This upright carries the telescoping mast of a hospital camera cart. Heights are from its lower end.
- Length: 729 mm, between a cast base and a cast handle. Each is held by four M6 screws along the column, at (±37.5, ±27.5).
- A 60 x 50 mm mast slides inside on a guide at least 5 mm thick at the sides, down to 400 mm below the top.
- Bending: at most 160 N m at the foot; beyond that the cart tips.
- Rear: a socket at 286 mm, body 22 x 40 mm and 30 mm deep, with two M3 screws 50 mm apart.
- Front: a light strip, 10 x 360 x 2 mm, centred at 491 mm, over an LED tape 1.3 mm thick. Its leads go inside.
- Outside at most 100 x 80 mm, smooth for cleaning.
- 50 a year.

The column needs straight guiding faces inside and threads at both ends. An extruded section gives both: 92 x 72 mm with 3 mm walls, and a solid corner at each edge with a 5 mm port, tapped M6 for 20 mm at each end. A plain tube would need welded end plates, which would distort the guide. 6063 extrudes cleanly and takes a powder coat.

The section's front is flat, for cleaning. Two V-grooves down its whole length, 1.6 mm wide and 0.8 mm deep, would dress it up, but a cloth would not reach their sharp bottoms, and they would carry and guide nothing.

At the foot, 160 N m over the 55 mm screw spacing is 160 / 0.055 / 2 = 1.5 kN a screw, well within M6.

The rest is milled into the sawn length. The socket's window is 24 x 42 mm. The light strip lies in a bed only 0.5 mm deep, with a narrower groove, 2 mm deep from the face, for the tape. That keeps 1 mm of wall behind it, so nothing projects into the mast's path. One 5.4 mm hole takes the leads through.

CAD program (FreeCAD, mm):

```python
"""Navigator column."""

import math
import FreeCAD as App
import Part
from FreeCAD import Vector

UP = Vector(0, 0, 1)
DOWN = Vector(0, 0, -1)
BACK = Vector(0, 1, 0)
FRONT = Vector(0, -1, 0)


def outline(points):
    """The face inside square corners (x, y, radius)."""
    arcs = []
    for k, (x, y, r) in enumerate(points):
        here = Vector(x, y, 0)
        before, after = ((Vector(p[0], p[1], 0) - here).normalize() for p in (points[k - 1], points[(k + 1) % len(points)]))
        middle = here + (before + after) * (r * (1 - math.sqrt(0.5)))
        arcs.append((here + before * r, middle, here + after * r))
    edges = []
    for (start, middle, end), following in zip(arcs, arcs[1:] + arcs[:1]):
        edges.append(Part.Arc(start, middle, end).toShape())
        edges.append(Part.LineSegment(end, following[0]).toShape())
    return Part.Face(Part.Wire(edges))


def oblong(width, height, r=0, x=0, y=0):
    return [(x + i * width / 2, y + j * height / 2, r) for i, j in ((-1, -1), (1, -1), (1, 1), (-1, 1))]


def slot(width, height, y):
    """The face of an upright slot with round ends, centred on x = 0."""
    r = width / 2
    low, high = y - height / 2 + r, y + height / 2 - r
    return Part.Face(Part.Wire([
        Part.Arc(Vector(-r, low, 0), Vector(0, low - r, 0), Vector(r, low, 0)).toShape(),
        Part.LineSegment(Vector(r, low, 0), Vector(r, high, 0)).toShape(),
        Part.Arc(Vector(r, high, 0), Vector(0, high + r, 0), Vector(-r, high, 0)).toShape(),
        Part.LineSegment(Vector(-r, high, 0), Vector(-r, low, 0)).toShape(),
    ]))


def symmetric(half):
    """An outline from its right half."""
    return [*half, *((-x, *rest) for x, *rest in reversed(half) if x)]


def prism(face, start, end):
    """A face stood up in the XZ plane and extruded from y = start forward to y = end."""
    face = face.rotated(Vector(0, 0, 0), Vector(1, 0, 0), 90)
    return face.translated(Vector(0, start, 0)).extrude(Vector(0, end - start, 0))


WELL_FLOOR = 164
COLUMN_W = 92
COLUMN_D = 72
COLUMN = oblong(COLUMN_W, COLUMN_D, 12)  # without grooves, for cleaning
PORTS = [p[:2] for p in oblong(75, 55)]
COLUMN_ROOM = symmetric([(32, -33, 1), (32, -22, 5), (43, -22, 1), (43, 22, 1), (32, 22, 5), (32, 33, 1)])

LINK_SOCKET = (22, 40, 30, 50)
NAV_COLUMN_TOP = 893
LINK_SOCKET_Z = 450
LENGTH = NAV_COLUMN_TOP - WELL_FLOOR
NAV_COLUMN_WINDOW = oblong(LINK_SOCKET[0] + 2, LINK_SOCKET[1] + 2, 3.5, 0, LINK_SOCKET_Z - WELL_FLOOR)
NAV_LIGHT_Z, NAV_LED_Z, BED_DEPTH, GROOVE_DEPTH = 655, 484, 0.5, 2
NAV_LIGHT_BED = slot(10.2, 360.2, NAV_LIGHT_Z - WELL_FLOOR)
NAV_TAPE_GROOVE = slot(6.4, 355, NAV_LIGHT_Z - WELL_FLOOR)

tube = outline(COLUMN).extrude(UP * LENGTH)
tube = tube.cut(outline(COLUMN_ROOM).extrude(UP * LENGTH))

# ports, tapped M6 at both ends
for x, y in PORTS:
    tube = tube.cut(Part.makeCylinder(2.5, LENGTH, Vector(x, y, 0), UP))
    tube = tube.cut(Part.makeCylinder(3, 20, Vector(x, y, 0), UP))
    tube = tube.cut(Part.makeCylinder(3, 20, Vector(x, y, LENGTH), DOWN))

# M3 holes above and below the link socket
for z in (-1, 1):
    at = Vector(0, COLUMN_D / 2, LINK_SOCKET_Z - WELL_FLOOR + z * LINK_SOCKET[3] / 2)
    tube = tube.cut(Part.makeCylinder(1.5, 4.5, at, FRONT))

tube = tube.cut(prism(outline(NAV_COLUMN_WINDOW), COLUMN_D, 30))
tube = tube.cut(prism(NAV_LIGHT_BED, BED_DEPTH - COLUMN_D / 2, -COLUMN_D))
tube = tube.cut(prism(NAV_TAPE_GROOVE, GROOVE_DEPTH - COLUMN_D / 2, -COLUMN_D))

# LED hole
tube = tube.cut(Part.makeCylinder(5.4 / 2, 5, Vector(0, -COLUMN_D / 2, NAV_LED_Z - WELL_FLOOR), BACK))

result = tube
Part.show(result)
```
